Model wagons are coupled by flat steel drawbars 3.04 mm thick and 12 mm wide, with a 5.3 mm eye at each end, and every eye hangs on one of these pins under a vehicle; 120 are needed a year. The bar must swing freely, rest on the pin and be able to rise at least 1.5 mm, so that each vehicle stands on its own wheels, while it pulls with up to 4.5 N. From above an M3 screw reaches 4.5 to 5.7 mm below the flat seat that the pin is drawn up against, and that seat is at least 8 mm wide, round a screw hole whose mouth is up to 4 mm wide.

A bar that swings and lifts needs a plain shoulder to turn on and a ledge to lie on. That is a headed pin, turned from brass, which cuts cleanly and runs dry on steel.

The shoulder is 5 mm in diameter, 0.3 mm less than the eye. It is 5 mm long, so a 3.04 mm bar keeps 1.96 mm of rise. When the screw is tight, the pin's end stands on the seat and the bar stays loose. The end is chamfered to 4.4 mm, so round a 4 mm mouth it stands on a ring only 0.2 mm wide, or 2.6 mm². The screw is therefore tightened to no more than 0.3 N m, with the head held in pliers: that presses with about 0.3 / (0.2 × 0.003) = 500 N, or 190 N/mm², which half-hard brass bears. At 1 N m it would be over 600 N/mm², and the edge would crush.

The head is 9 mm wide and 2 mm thick, and overlaps the eye by 1.85 mm all round.

An M3 thread runs right through, 7 mm long. It takes either screw length without bottoming, and needs no blind tapping. It leaves 1 mm of wall in the shoulder. With 4.5 N about 3.5 mm from the seat, that section sees 16 / 10.7 = 1.5 N/mm².

CAD program (build123d, mm):

```python
"""Draw pin, head down. z = 0 is the ledge that the bar lies on; the vehicle's seat is at z = 5."""

from collections import namedtuple
from build123d import *

PX, NX, PY, NY, UP, DOWN = (Vector(v) for v in ((1, 0, 0), (-1, 0, 0), (0, 1, 0), (0, -1, 0), (0, 0, 1), (0, 0, -1)))
STANDING = (Align.CENTER, Align.CENTER, Align.MIN)
PITCH = {1.6: 0.35, 3: 0.5, 4: 0.7, 5: 0.8, 6: 1, 8: 1.25}
TAP_DRILL = {3: 2.5, 4: 3.3, 5: 4.2, 6: 5, 8: 6.8}
SUNK_HEAD = 6.72  # ISO 10642 M3
DRAW_PIN_D = 5
DRAW_PIN_L = 5
DRAW_HEAD_D = 9
DRAW_HEAD_H = 2
Bore = namedtuple("Bore", "kind at along d depth")  # kind: plain, pointed, flat, sunk, reamed, tapped (through) or blind (tapped)


def pilot_depth(bore):
    return bore.depth + 3 * PITCH[bore.d]


def drill(bores):
    """Cuts the holes into the piece that is being built."""
    alike = {}
    for b in bores:
        alike.setdefault(b._replace(at=None, along=None), []).append(Plane(b.at, z_dir=b.along))
    for b, mouths in alike.items():
        with Locations(*mouths):
            Cylinder(b.d / 2, b.depth, align=STANDING, mode=Mode.SUBTRACT)
            if b.kind == "blind":
                Cylinder(TAP_DRILL[b.d] / 2, pilot_depth(b), align=STANDING, mode=Mode.SUBTRACT)
            if b.kind == "pointed":
                with Locations((0, 0, b.depth)):
                    Cone(b.d / 2, 0, 0.3 * b.d, align=STANDING, mode=Mode.SUBTRACT)
            if b.kind == "sunk":
                Cone(SUNK_HEAD / 2, b.d / 2, (SUNK_HEAD - b.d) / 2, align=STANDING, mode=Mode.SUBTRACT)


def outline(points):
    turn = sum(a[0] * b[1] - a[1] * b[0] for a, b in zip(points, [*points[1:], points[0]]))
    with BuildSketch() as face:
        Polygon(*(points if turn > 0 else points[::-1]), align=None)
    return face.sketch


def turned(points):
    """The half section (radius, height) of a round piece."""
    return Plane.XZ * outline(points)


LEAD = 0.3
DRAW_PIN_OUTLINE = [(DRAW_HEAD_D / 2 - LEAD, -DRAW_HEAD_H), (DRAW_HEAD_D / 2, LEAD - DRAW_HEAD_H), (DRAW_HEAD_D / 2, 0), (DRAW_PIN_D / 2, 0), (DRAW_PIN_D / 2, DRAW_PIN_L - LEAD), (DRAW_PIN_D / 2 - LEAD, DRAW_PIN_L)]
DRAW_PIN_HOLES = [Bore("tapped", (0, 0, DRAW_PIN_L), DOWN, 3, DRAW_PIN_L + DRAW_HEAD_H)]

with BuildPart() as pin:
    revolve(turned([(0, -DRAW_HEAD_H), *DRAW_PIN_OUTLINE, (0, DRAW_PIN_L)]), Axis.Z)
    drill(DRAW_PIN_HOLES)

result = pin.part
```
